To lock a folding drone arm, a hand-turned nut draws the arm's socket against a threaded stub on the body. Measure along the arm from the stub's end face. The stub's trapezoidal thread, 33.5 mm across with 3 mm pitch, reaches 8.5 mm inboard, and a fixed shoulder stands 12 mm inboard. Outboard, the socket is 31 mm across for 20.5 mm, then steps down to 28 mm until 33.5 mm; a greased O-ring sits just before the step. A hard landing tries to open the joint with about 220 N at the arm's axis. Gloved hands must free it in a few turns, in rain and dust, and it must stay on the arm. 12,000 are made each year.

A load of 220 N is small for a ring this size, so plastic will do: PA6-GF30, moulded along the axis. The thread is cut afterwards on a lathe, which saves an unscrewing core in the mould.

The collar starts 11 mm inboard of the stub's face, 1 mm clear of the fixed shoulder. The thread lets go after nearly three turns, about 8.6 mm. Slid on by hand to 12 mm, the collar has its mouth 1 mm past the stub, so the arm can fold. An inner shoulder pulls on the socket's step; beyond it a 28.4 mm bore runs over the socket's nose and keeps out dirt.

Outside it is 38.6 mm across and 48.5 mm long, with ten broad flutes for grip. They are only 0.5 mm deep, because the wall outside the thread is thin. The bore narrows slightly toward the O-ring and squeezes it by 15 %, and the drag resists loosening. A lead-in at the mouth helps the thread start.

The part in CadQuery (millimetres):

```python
"""Lock collar, in its locked place. x runs outboard along the arm; the end face of the stub, here called the root, is at x = 14.5."""

import math
import cadquery as cq

FINE_DRAFT = 0.6
THREAD_D = 33.5
THREAD_PITCH = 3
THREAD_TIP = 1.3
THREAD_ANGLE = 30
THREAD_CLEAR, THREAD_TAKEUP = 0.15, 0.12  # over the crests; along the arm, when the collar is tight
SPLIT_X = 14.5  # where root and socket meet
ROOT_GROOVE_X = 3.7
SOCKET_STEP = 35
COLLAR_START, COLLAR_BAND, COLLAR_CREST, COLLAR_NECK, COLLAR_END, COLLAR_D, COLLAR_NOSE_D = 3.5, 8, 33, 42, 52, 38.6, 32.5
COLLAR_THREAD_END, COLLAR_RELIEF_END, COLLAR_BORE, COLLAR_NOSE_BORE = SPLIT_X, 18.5, 31.6, 28.4
COLLAR_GROOVE_X, COLLAR_RELIEF_D, COLLAR_LEAD_IN = ROOT_GROOVE_X - THREAD_PITCH / 2 + THREAD_TAKEUP, 34, 2
FLUTE_COUNT, FLUTE_END, FLUTE_W, FLUTE_DEPTH = 10, 29, 7, 0.5


def tan(degrees):
    return math.tan(math.radians(degrees))


def thread_turn(floor, mouth):
    """One turn of the lock's thread groove about z, from the radius of its floor to that of its mouth."""
    half = THREAD_TIP / 2 + abs(mouth - floor) * tan(THREAD_ANGLE / 2)
    helix = cq.Wire.makeHelix(THREAD_PITCH, THREAD_PITCH, floor)
    return (
        cq.Workplane("XZ")
        .polyline([(floor, -THREAD_TIP / 2), (floor, THREAD_TIP / 2), (mouth, half), (mouth, -half)])
        .close()
        .sweep(helix, isFrenet=True)
    )


def flute_section(x, wide):
    """Corners (y, z) of a flute's section at x."""
    floor = COLLAR_D / 2 - FLUTE_DEPTH - (COLLAR_CREST - x) * tan(FINE_DRAFT)
    inner, outer = FLUTE_W / 2 - 1 + wide, FLUTE_W / 2 + 1 + wide
    return [(inner, floor), (outer, floor + 1.6), (-outer, floor + 1.6), (-inner, floor)]


def collar_moulding():
    """The lock collar before its thread is cut."""
    r, bore = COLLAR_D / 2, COLLAR_BORE / 2
    flute = (
        cq.Workplane("YZ", origin=(COLLAR_BAND, 0, 0))
        .polyline(flute_section(COLLAR_BAND, 0.15))
        .close()
        .workplane(offset=FLUTE_END - COLLAR_BAND)
        .polyline(flute_section(FLUTE_END, -0.15))
        .close()
        .loft(ruled=True)
    )

    rim = (COLLAR_START, r - 0.9)
    crest = (COLLAR_CREST, r)
    neck = (COLLAR_NECK, COLLAR_NOSE_D / 2 + 0.12)
    nose = (COLLAR_END, COLLAR_NOSE_D / 2)
    corners = [
        (COLLAR_START + COLLAR_LEAD_IN, bore + 0.1),
        (COLLAR_START, COLLAR_RELIEF_D / 2 + 0.1),
        rim,
        (COLLAR_BAND, r - 0.82),
        (COLLAR_BAND + 1.5, r - 0.25),
        crest,
        neck,
        nose,
        (COLLAR_END, COLLAR_NOSE_BORE / 2 + 0.2),
        (SOCKET_STEP, COLLAR_NOSE_BORE / 2),
        (SOCKET_STEP, bore - 0.2),
    ]
    profile = cq.Sketch().polygon([*corners, corners[0]])
    for corner, radius in ((rim, 0.5), (crest, 2), (neck, 2), (nose, 0.8)):
        profile = profile.reset().vertices(cq.selectors.NearestToPointSelector((*corner, 0))).fillet(radius)
    profile = profile.reset()

    collar = cq.Workplane("XY").placeSketch(profile).revolve(360, (0, 0, 0), (1, 0, 0))
    for i in range(FLUTE_COUNT):
        collar = collar.cut(flute.rotate((0, 0, 0), (1, 0, 0), 360 * i / FLUTE_COUNT))
    return collar


relief = (
    cq.Workplane("YZ", origin=(COLLAR_THREAD_END, 0, 0))
    .circle(COLLAR_RELIEF_D / 2)
    .extrude(COLLAR_RELIEF_END - COLLAR_THREAD_END)
)
groove = thread_turn(THREAD_D / 2 + THREAD_CLEAR, COLLAR_BORE / 2 - 0.3).rotate((0, 0, 0), (0, 1, 0), 90)

collar = collar_moulding().cut(relief)
for turn in range(5):
    collar = collar.cut(groove.translate((COLLAR_GROOVE_X + turn * THREAD_PITCH, 0, 0)))

result = collar
```
